- Carries the foam ring and little fingers of a prosthetic hand, which don't move by themselves but must give way and spring back.
- Datum: centre of the shell's rim at the wrist. X to the palm, Y to the little finger, Z to the fingertips.
- Frame: a flat plate with its back at Y 6.4.
- Clamp: presses on that back, over X ±6.5 and Z 59 to 75.
- Ring finger's foam: centre line at X -13, Y 18, straight from Z 102 to 116, then bowed to the palm at 55 mm radius through 45°.
- Little finger's foam: the same form at Y 35, straight from Z 89.5 to 103.5.
- Load: 10 N backward at a fingertip, up to Z 168, without lasting bend.
- Must not turn in the clamp or pierce the fingertips.
- Damp from sweat; 500 a year.

Both fingers hang on one piece of wire, a hairpin whose two legs lie side by side under the clamp, 10 mm apart. With two legs held, neither finger can roll, and there is one piece to fit.

The ring finger decides the thickness. Its leg leaves the clamp at Z 72, so 10 N at the tip acts on 96 mm: 960 N·mm. In 2.5 mm wire, W = 1.53 mm³, that gives 630 MPa, which hard-drawn 301 spring wire takes elastically. In 2 mm wire it would be 1220 MPa. Stainless also stands the sweat; the wire is passivated after bending.

From the clamp each leg runs back along the frame, turns out to its finger's line and follows the bow. All tight bends have 5 mm centre-line radius, twice the wire's diameter, so one tool makes them. The bow ends after 40°, so the foam runs on past each tip and covers it.

CAD program (OpenSCAD, mm):

```openscad
// Finger wire.

$fn = 96;

FILLER_R = 55;
CORE_D = 2.5;
CORE_BEND = 5;
CORE_ARC = 40;
CORE_X = -13;
PASSIVE = [[18, 90, 116], [35, 84, 103.5]];  // ring and little finger: y, and the z at which the wire gets there and at which it starts to bow
CLAMP = [0, 67];
CLAMP_SIZE = [13, 16, 4.5];
CHASSIS_Y = 3;
CHASSIS_T = 3.42;
CHASSIS_BACK = CHASSIS_Y + CHASSIS_T;  // the y of its outer face

run_y = CHASSIS_BACK + CORE_D / 2;
turn_x = CLAMP[0] + CLAMP_SIZE[0] / 2;

function unit(v) = v / norm(v);

// Paths are lists of [point, direction].
// An arc starts at centre + spoke, in the direction of heading.
function arc(centre, spoke, heading, angle, fn = $fn) =
    let (steps = ceil(angle * fn / 360))
    [for (i = [0:steps])
        let (a = angle * i / steps)
        [centre + spoke * cos(a) + heading * norm(spoke) * sin(a),
         heading * cos(a) - unit(spoke) * sin(a)]];

// The rounded corner at b, on the way from a to c.
function bend(a, b, c, r) =
    let (
        u = unit(b - a),
        v = unit(c - b),
        angle = acos(u * v),
        inward = unit(v - u * (u * v)),
        centre = b - u * r * tan(angle / 2) + inward * r
    )
    arc(centre, -inward * r, u, angle);

function backwards(path) =
    [for (i = [len(path) - 1:-1:0]) [path[i][0], -path[i][1]]];

// From the hairpin along the chassis and up one finger to its tip.
function leg(finger, run_z) =
    let (
        y = finger[0],
        knee = finger[1],
        start = finger[2],
        a = [turn_x, run_y, run_z],
        b = [CORE_X, run_y, run_z],
        c = [CORE_X, y, knee],
        d = [CORE_X, y, start]
    )
    concat(
        bend(a, b, c, CORE_BEND),
        bend(b, c, d, CORE_BEND),
        arc([CORE_X + FILLER_R, y, start], [-FILLER_R, 0, 0], [0, 0, 1], CORE_ARC, fn = 360)
    );

// From the ring finger's tip down to the chassis, round a hairpin behind the clamp, and up the little finger.
function core_path() = concat(
    backwards(leg(PASSIVE[0], CLAMP[1] + CORE_BEND)),
    arc([turn_x, run_y, CLAMP[1]], [0, 0, CORE_BEND], [1, 0, 0], 180),
    leg(PASSIVE[1], CLAMP[1] - CORE_BEND)
);

// Turns the normal n along with the path's direction, from t to u, without twist.
function carry(n, t, u) = n - (t + u) * ((n * u) / (1 + t * u));

function normals(path, n, i = 0) =
    i == len(path) - 1
        ? [n]
        : concat([n], normals(path, carry(n, path[i][1], path[i + 1][1]), i + 1));

// A round wire along the path; normal is square to the path's first direction.
module wire(path, d, normal) {
    sides = $fn;
    last = len(path) - 1;
    ns = normals(path, normal);

    points = [
        for (i = [0:last])
            let (side = cross(path[i][1], ns[i]))
            for (j = [0:sides - 1])
                let (a = 360 * j / sides)
                path[i][0] + (ns[i] * cos(a) + side * sin(a)) * d / 2
    ];

    skin = [
        for (i = [0:last - 1], j = [0:sides - 1], half = [0, 1])
            let (
                k = (j + 1) % sides,
                p = i * sides,
                q = p + sides
            )
            half == 0 ? [p + j, q + j, q + k] : [p + j, q + k, p + k]
    ];

    ends = [
        [for (j = [0:sides - 1]) j],
        [for (j = [sides - 1:-1:0]) last * sides + j]
    ];

    polyhedron(points = points, faces = concat(skin, ends), convexity = 6);
}

wire(core_path(), CORE_D, [0, 1, 0]);
```
